A strap of 25 mm webbing, 1.5 thick, holds batteries against a steel backrest panel and ends at one of these anchors on each side, where it pulls forward with 300 N. Measured from the panel's front face and the battery's side, the panel offers two M6 threads 29.5 outward, one 30 above the other, and is flat as far as 44 outward; a battery sliding in may stray 4.5 sideways and mustn't touch the webbing. Because the strap must also tighten on a single battery 88 deep, the anchor may stand no more than 60 forward; 2,000 are wanted a year.

The pull runs forward and the threads lie to the side, so the anchor is an angle: a foot on the panel and a leg for the webbing. It is S235, 3.04 thick, laser-cut, folded and zinc plated.

The leg stands 8.5 from the battery. Less the webbing's 1.5, that leaves 7, so a battery that strays 4.5 still clears it by 2.5. The leg reaches 34 forward, well short of a single battery's front.

A slot of 5 x 27 takes the webbing and leaves a bar 8 deep. Over the 27 span, 300 N bends it to 31 MPa. The foot works harder: 300 N on a lever of 19.5 gives 5.9 N·m, or 103 MPa across the screw holes, under half of yield. That is what sets the thickness.

The part is tumbled until the slot's edges no longer cut the webbing.

The model, in build123d:

```python
"""Strap anchor. x runs outward from the leg's face, which stands 8.5 from the battery's side;
y = 0 is the panel's front face, with -y forward, and z = 0 lies midway between the two threads."""

from math import radians, tan
from build123d import *

HEAVY_T, HEAVY_R = 3.04, 3.2
SHEET_CORNER = 5
CLEAR = {4: 4.5, 5: 5.5, 6: 6.6, 8: 9, 10: 11}
STRAP_W = 25
ANCHOR_W, ANCHOR_FOOT, ANCHOR_LEG, ANCHOR_BAR = 50, 32, 34, 8
ANCHOR_HOLES, ANCHOR_SLOT = [(21, z) for z in (-15, 15)], (5, STRAP_W + 2, 1)


def folded(points, t, r, plane=Plane.XY):
    """The section of a sheet t thick, bent at the corners of its middle line with the inner radius (or radii) r."""
    path = [Vector(p) for p in points]
    ways = [(b - a).normalized() for a, b in zip(path, path[1:])]
    half = [Vector(-w.Y, w.X) * t / 2 for w in ways]
    radii = r if isinstance(r, list) else [r] * (len(path) - 2)
    with BuildSketch(plane) as section:
        with BuildLine():
            for side in (1, -1):
                last = path[0] + half[0] * side
                for k, radius in enumerate(radii):
                    setback = (radius + t / 2) * tan(radians(ways[k].get_angle(ways[k + 1]) / 2))
                    start = path[k + 1] - ways[k] * setback + half[k] * side
                    if (start - last).length > 1e-6:
                        Line(last, start)
                    last = path[k + 1] + ways[k + 1] * setback + half[k + 1] * side
                    TangentArc(start, last, tangent=ways[k])
                Line(last, path[-1] + half[-1] * side)
            for k in (0, -1):
                Line(path[k] + half[k], path[k] - half[k])
        make_face()
    return section.sketch


h = HEAVY_T / 2
with BuildPart() as anchor:
    extrude(folded([(ANCHOR_FOOT, -h), (h, -h), (h, -ANCHOR_LEG)], HEAVY_T, HEAVY_R), ANCHOR_W / 2, both=True)
    fillet(anchor.edges().filter_by(Axis.Y).group_by(Axis.X)[-1] + anchor.edges().filter_by(Axis.X).group_by(Axis.Y)[0], SHEET_CORNER)
    with BuildSketch(Plane.XZ):
        with Locations(ANCHOR_HOLES):
            Circle(CLEAR[6] / 2)
    with BuildSketch(Plane.YZ):
        with Locations((ANCHOR_BAR - ANCHOR_LEG, 0)):
            RectangleRounded(*ANCHOR_SLOT, align=(Align.MIN, Align.CENTER))
    extrude(amount=HEAVY_T, mode=Mode.SUBTRACT)

result = anchor.part
```
